The rear end of a pump motor needs a closure that also holds the bearing locating the whole rotor. Positions run from the frame's end face toward the fan.

- Frame: 124 mm bore, end face 133 mm across. Four M5 bolts at 45° on a 142 mm circle clamp with 3 kN each.
- Bearing: 47 mm across, from 3 to 17 mm, held both ways. Thrust toward the fan reaches 344 N: 10 bar on an 18 mm shaft, plus a 90 N spring.
- A circlip on the 20 mm shaft, at 17 mm, must be reached with pliers from the fan side.
- Inside: windings between 70 and 112 mm across reach 9 mm; the rotor, 64 mm across, ends at -5 mm.
- Fan: starts at 22 mm.
- Fan cowl: 154 mm bore, two M4 screws at 4.5 mm, on top and at one side.
- Splashes, 40 °C room; 10,000 a year.

To keep the motor short, the bearing sits in a cup that reaches inside the ring of windings. The cup's edge is at -3 mm, 2 mm from the rotor. Behind the windings it would have to start beyond 9 mm, which adds at least 12 mm.

The shield is die cast in aluminium, which gives 3 mm walls, ears and lugs in one shot at this volume. The spigot and bearing seat are then turned.

A 3 mm floor behind the bearing takes the thrust: 344/(π × 47 × 3) = 0.8 MPa. A circlip groove in front of the bearing stops it the other way. The floor has a 30 mm opening, so pliers can spread the shaft's circlip.

The bolts pull 4.5 mm outside the frame's edge. The ears are 14 mm wide and 9 mm thick, so bending gives 3,000 × 4.5/(14 × 9²/6) = 71 MPa, under half the alloy's yield.

Four lugs centre the cowl, and two of them are drilled for its screws.

The part in FreeCAD (millimetres):

```python
"""Rear shield."""

import math
import FreeCAD as App
import Part
from FreeCAD import Vector

DRAFT = 1.5
SPIGOT_PLAY = 0.03
BEARING_R = 23.5
BEARING_L = 14
CLIP_GROOVE_R, CLIP_GROOVE_L, CLIP_ROOM_R = 24.75, 1.85, 15  # DIN 472 47, and room to spread a DIN 471 20
LEAD_IN = 0.5  # on spigots and seats
FIN_R = 77
BOLT_R = 71
BOLT_D = 5
SHIELD_SPIGOT_R, EAR_T, SHIELD_FLOOR, SHIELD_TOP, COWL_SCREW_Z = 62, 9, 17, 20, 4.5
COWL_SCREWS = ((0, 1), (1, 0))  # on top and on the far side, where a screwdriver reaches them
Z = Vector(0, 0, 1)


def polar(r, angle):
    return r * math.cos(math.radians(angle)), r * math.sin(math.radians(angle))


BOLTS = [polar(BOLT_R, 45 + 90 * k) for k in range(4)]


def outline(*corners):
    """Face in the XZ plane; a corner's third number is its fillet radius."""
    points = [Vector(c[0], 0, c[1]) for c in corners]
    bends = []
    for i, c in enumerate(corners):
        p = points[i]
        if len(c) == 3:
            before = (points[i - 1] - p).normalize()
            after = (points[(i + 1) % len(points)] - p).normalize()
            half = before.getAngle(after) / 2
            reach = c[2] / math.tan(half)
            middle = p + (before + after).normalize() * (c[2] / math.sin(half) - c[2])
            bends.append((p + before * reach, middle, p + after * reach))
        else:
            bends.append((p,))
    edges = []
    for i, bend in enumerate(bends):
        edges.append(Part.LineSegment(bends[i - 1][-1], bend[0]).toShape())
        if len(bend) == 3:
            edges.append(Part.Arc(*bend).toShape())
    return Part.Face(Part.Wire(edges))


def revolve(face):
    return face.revolve(Vector(0, 0, 0), Z, 360)


def drafted_bar(width, height, draft, start, end):
    """Bar along Y from start to end, with drafted sides, standing on z = -0.5."""
    w, top = width / 2, width / 2 - height * math.tan(math.radians(draft))
    section = Part.makePolygon([
        Vector(-w, start, -0.5), Vector(w, start, -0.5),
        Vector(top, start, height - 0.5), Vector(-top, start, height - 0.5),
        Vector(-w, start, -0.5)])
    return Part.Face(section).extrude(Vector(0, end - start, 0))


def shield_casting():
    # ears of the through bolts
    height = EAR_T + 0.5
    middle = BOLT_R - 2.5
    outer_end = Part.makeCone(7, 7 - height * math.tan(math.radians(2)), height,
                              Vector(0, middle + 1, -0.5), Z, 180)
    inner_end = outer_end.mirror(Vector(0, middle, 0), Vector(0, 1, 0))
    ear = drafted_bar(14, height, 2, middle - 1, middle + 1)
    ear = ear.multiFuse([outer_end, inner_end]).removeSplitter()

    # lugs that carry the cowl
    height = 2 * COWL_SCREW_Z
    rim = Part.makeCone(FIN_R, FIN_R - height * math.tan(math.radians(DRAFT)), height, Vector(0, 0, -0.5))
    lug = drafted_bar(8, height, DRAFT, BOLT_R - 10, BOLT_R + 10).common(rim)

    body = revolve(outline(
        (14.3, SHIELD_TOP), (27, SHIELD_TOP, 2), (28.5, 16, 1), (61.5, 16, 5), (63, 3.5, 1), (67.8, 3.5, 1),
        (68, -0.5), (62.6, -0.5), (62.4, -4), (59.5, -4), (58.5, 13, 3), (28.5, 13, 2), (27.8, -3), (23.3, -3),
        (22.6, SHIELD_FLOOR - 0.5), (14.5, SHIELD_FLOOR - 0.5)))
    ears = [ear.rotated(Vector(0, 0, 0), Z, 45 + 90 * k) for k in range(4)]
    lugs = [lug.rotated(Vector(0, 0, 0), Z, 90 * k) for k in range(4)]
    return body.multiFuse(ears + lugs).removeSplitter()


def through_hole(r, x, y):
    return Part.makeCylinder(r, SHIELD_TOP + 20, Vector(x, y, -10))


spigot = SHIELD_SPIGOT_R - SPIGOT_PLAY
cuts = [
    revolve(outline((spigot - 2 * LEAD_IN, -4 - LEAD_IN), (spigot, LEAD_IN - 4), (spigot, 0), (85, 0), (85, -5))),
    revolve(outline((0, -3), (BEARING_R + LEAD_IN, -3), (BEARING_R, -2), (BEARING_R, SHIELD_FLOOR), (0, SHIELD_FLOOR))),
    Part.makeCylinder(CLIP_GROOVE_R, CLIP_GROOVE_L, Vector(0, 0, SHIELD_FLOOR - BEARING_L - CLIP_GROOVE_L)),
    through_hole(CLIP_ROOM_R, 0, 0),
]
cuts += [through_hole(BOLT_D / 2 + 0.25, x, y) for x, y in BOLTS]
cuts += [Part.makeCylinder(2, 9, Vector(FIN_R * x, FIN_R * y, COWL_SCREW_Z), Vector(-x, -y, 0))
         for x, y in COWL_SCREWS]

shield = shield_casting()  # its bearing locates the rotor
for tool in cuts:
    shield = shield.cut(tool)

result = shield.removeSplitter()
Part.show(result)
```
